A prosthetic thumb swings by hand on this bracket, which stands on the hand's chassis. From the swing axis at the chassis face, the thumb's hub is 14 mm across and fills 3.1 to 13.9 mm of height, on a 4 mm pivot whose heads lie 15 mm apart: its own above, 6 mm across, and an M2.5 screw's below, 4.7 mm across and 1.4 mm high. The chassis begins 7 mm behind the axis and leaves the pivot's lower end free. Above 9.9 mm the hub has a track of 12 mm radius. An M10 x 19 spring plunger, pushing with up to 104 N, points at that track from behind, 12 mm up and with its mouth 12.2 mm from the axis. A 2.5 mm pin rises from the hub at 5.3 mm radius and has to be stopped 63 degrees to one side of the front and 5 degrees to the other. A 3 x 14 mm magnetic sensor faces the hub 4.7 mm beside the axis, on the side of the 5 degrees, 5.6 mm up. M3 screws come up through the chassis 12.5 and 23.5 mm behind the axis. A load on the thumb's tip tilts the hub with 6 N m; 200 brackets are needed a year.

The pivot needs support above and below the hub, or the 6 N m would bend it as a cantilever. So the bracket is a C, milled from 7075-T6: pivot hole and notch from above, the throat from the front, since a cutter from the side would leave round corners in the way of the hub's edges.

The throat is 11 mm high and gives the hub 0.1 mm at each face. Each arm is 3 mm thick and keeps 2 mm round the pivot under its sunk head. The lower head stands 0.4 mm out of its 1 mm seat, where there is no chassis below it. The arms' bearings lie 13 mm apart and take 6,000/13 = 460 N each, or 460/(4 x 2) = 58 MPa.

The upper arm has a notch whose ends stop the pin after 68 degrees. It is open at the front, so the thumb can be drawn out once the pivot is gone.

Behind the throat stands a web 14 mm wide. It leaves 2 mm of metal beside the plunger's thread, and rises 2.2 mm above the arm to leave as much over it. Further back the bracket drops to a 4 mm tail for the rear screw, and the plunger's end stands free above it.

The part in OpenSCAD (millimetres):

```openscad
// Thumb mount. Z is the swing axis, the chassis face lies at z = 8, and the front is toward -Y.

$fn = 96;
eps = 0.01;

PITCH = [[3, 0.5], [10, 1.5]];  // ISO metric coarse
DRILL_POINT = 140;
REAM_STOCK = 0.2;
REAM_RUNOUT = 0.6;
CROSS_D = 2.5;
PIVOT_D = 4;
PIVOT_SEAT = 7.5;
PIVOT_HEAD_D = 6;
FAR = 150;
SWING_RANGE = 68;
SWING_DRAWN = -101;
MOUNT_TURN = 16;
HUB_R = 7;
HUB_Z = 11.1;
HUB_TOP = 21.9;
STOP_R = 5.3;
SENSOR_X = -4.7;
SENSOR_Z = 13.6;
PLUNGER_D = 10;
DETENT_Z = 20;
TRACK_R = 12;
MOUNT_TOP = 25;
MOUNT_THROAT = 7.4;
MOUNT_WEB = 20.5;
MOUNT_TAIL = 27;
MOUNT_STEP = 12;
MOUNT_SCREWS = [12.5, 23.5];
WEB_FRONT = 4.5;
WEB_TOP = 27.2;
TRACK_THROAT = TRACK_R + 0.4;
TRACK_FLOOR = 16;
SENSOR_L = 14;
BASE_TOP = 8;

STOP_ANGLES = [for (k = [0:2]) SWING_DRAWN - MOUNT_TURN + 90 - SWING_RANGE * k / 2];

function polar(r, angle) = [r * cos(angle), r * sin(angle)];

function point_length(d) = d / 2 / tan(DRILL_POINT / 2);

// The holes start at the origin and run along +Z.
module flat(d, depth) {
    translate([0, 0, -eps])
        cylinder(d = d, h = depth + eps);
}

module drill(d, depth) {
    rotate_extrude()
        polygon([[0, -eps], [d / 2, -eps], [d / 2, depth], [0, depth + point_length(d)]]);
}

module tap(d, depth) {
    pitch = lookup(d, PITCH);
    flat(d, depth);
    drill(d - pitch, depth + 1.6 * pitch);
}

module ream(d, depth) {
    flat(d, depth);
    drill(d - REAM_STOCK, depth + REAM_RUNOUT);
}

// A cut across the whole width, from y0 to y1 and from z0 to z1.
module cross_cut(y0, y1, z0, z1) {
    translate([-FAR, y0, z0])
        cube([2 * FAR, y1 - y0, z1 - z0]);
}

module mount_outline() {
    hull() {
        circle(r = HUB_R);
        translate([0, MOUNT_TAIL - 3.5])
            circle(r = 3.5);
        polygon([[-HUB_R, 0], [HUB_R, 0], [HUB_R, MOUNT_WEB], [-HUB_R, MOUNT_WEB]]);
    }
}

// the ends of this notch stop the swing; the thumb comes out through its open side
module stop_notch() {
    for (k = [0:1]) {
        a = polar(STOP_R, STOP_ANGLES[k]);
        b = polar(STOP_R, STOP_ANGLES[k + 1]);
        hull()
            for (p = [a, b, [b[0], -2 * HUB_R], [a[0], -2 * HUB_R]])
                translate(p)
                    circle(r = CROSS_D / 2 + 0.05);
    }
}

module mount_bores() {
    head_depth = (MOUNT_TOP - BASE_TOP) / 2 - PIVOT_SEAT;

    translate([0, 0, MOUNT_TOP])
        rotate([180, 0, 0]) {
            ream(PIVOT_D, 17.5);
            flat(PIVOT_HEAD_D + 0.3, head_depth);
        }
    translate([0, 0, BASE_TOP])
        flat(PIVOT_HEAD_D + 0.3, head_depth);

    translate([0, MOUNT_SCREWS[0], BASE_TOP])
        tap(3, 7.8);
    translate([0, MOUNT_SCREWS[1], BASE_TOP])
        tap(3, 5.2);

    translate([0, MOUNT_WEB, DETENT_Z])
        rotate([90, 0, 0])
            tap(PLUNGER_D, 11.3);
    translate([SENSOR_X, MOUNT_WEB, SENSOR_Z])
        rotate([90, 0, 0])
            drill(3.1, SENSOR_L);
}

module mount() {
    difference() {
        translate([0, 0, BASE_TOP])
            linear_extrude(height = WEB_TOP - BASE_TOP)
                mount_outline();

        cross_cut(-FAR, MOUNT_THROAT, HUB_Z - 0.1, HUB_TOP + 0.1);
        cross_cut(-FAR, TRACK_THROAT, TRACK_FLOOR, HUB_TOP + 0.1);
        cross_cut(-FAR, WEB_FRONT, MOUNT_TOP, FAR);
        cross_cut(MOUNT_WEB, FAR, MOUNT_STEP, FAR);

        translate([0, 0, HUB_TOP])
            linear_extrude(height = FAR)
                stop_notch();

        mount_bores();
    }
}

mount();
```
